- Seals and grips a small servo's lead where it leaves the case, so that a 10 N pull doesn't reach the solder joints.
- Lead: three round wires of 0.9 mm, side by side. Plug and board are already fitted, so nothing can be threaded over an end.
- Datum: the lead's axis at the middle of the end wall, which is 1.0 mm thick.
- Case: a fork with 3.8 mm between its prongs takes the part from below and must hold it while the other half is fitted. Closed, the opening is 1.6 mm high.
- It must not slip through the wall either way.
- Dust, grit and handling by owners; 200,000 a year.

Since both ends of the lead are finished, the collar is slit along one side and clipped over the wires. It has to open for that and then close up, so it is a soft TPE, injection moulded with a side core for the wire slot and the slit.

The slot is 2.7 x 0.9 mm, the envelope of the three wires. The body is 1.9 mm high, so the closed case squeezes it by 0.3 mm, and that squeeze is what grips the lead. Whether it holds 10 N is to be tested.

The neck is 3.9 mm wide in a 3.8 mm fork, enough to stay put during assembly. It is 1.1 mm long, for the 1.0 mm wall. A flange 0.7 mm thick and 5.3 mm wide on each side of the wall stops it from slipping through. The slit is 0.2 mm, narrower than a wire, so the wires don't fall out again. Dust sets its width: beside the wires the two lips are 0.85 mm high each, 1.7 mm together in the 1.6 mm opening, so the closed case presses them shut by 0.1 mm. With a 0.5 mm slit they would be 1.4 mm together and leave about 0.2 mm open. The side core's blade for the slit is just as thin and 1.3 mm deep, so it is an insert that can be replaced.

The part in OpenSCAD (millimetres):

```openscad
// Lead collar. Origin in the middle of the end wall; the lead runs along x.

$fn = 96;

WALL = 1;
SEAM_PLAY = 0.1;
CROWN_R = 0.3;
WIRE_D = 0.9;
COLLAR_H = 1.9;
COLLAR_FLANGE_T = 0.7;
COLLAR_W = 5.3;
COLLAR_NECK_W = 3.9;
COLLAR_SLIT = 0.2;  // the closed case takes 0.3 off the height, which shuts it
COLLAR_L = WALL + SEAM_PLAY + 2 * COLLAR_FLANGE_T;

eps = 0.01;

module rounded_rectangle(w, h, r) {
    offset(r = r)
        square([w - 2 * r, h - 2 * r], center = true);
}

module slot(l, d) {
    hull()
        for (side = [-1, 1])
            translate([side * (l - d) / 2, 0])
                circle(d = d);
}

module collar_profile() {
    difference() {
        rounded_rectangle(COLLAR_W, COLLAR_H, CROWN_R);
        slot(3 * WIRE_D, WIRE_D);
        // Slit in one side, through which it is clipped over the finished lead
        translate([0, -COLLAR_SLIT / 2])
            square([COLLAR_W, COLLAR_SLIT]);
    }
}

module collar() {
    difference() {
        rotate([90, 0, 90])
            linear_extrude(height = COLLAR_L, center = true)
                collar_profile();
        for (side = [-1, 1])
            translate([0, side * COLLAR_W / 2, 0])
                cube([COLLAR_L - 2 * COLLAR_FLANGE_T,
                      COLLAR_W - COLLAR_NECK_W,
                      COLLAR_H + 2 * eps], center = true);
    }
}

collar();
```
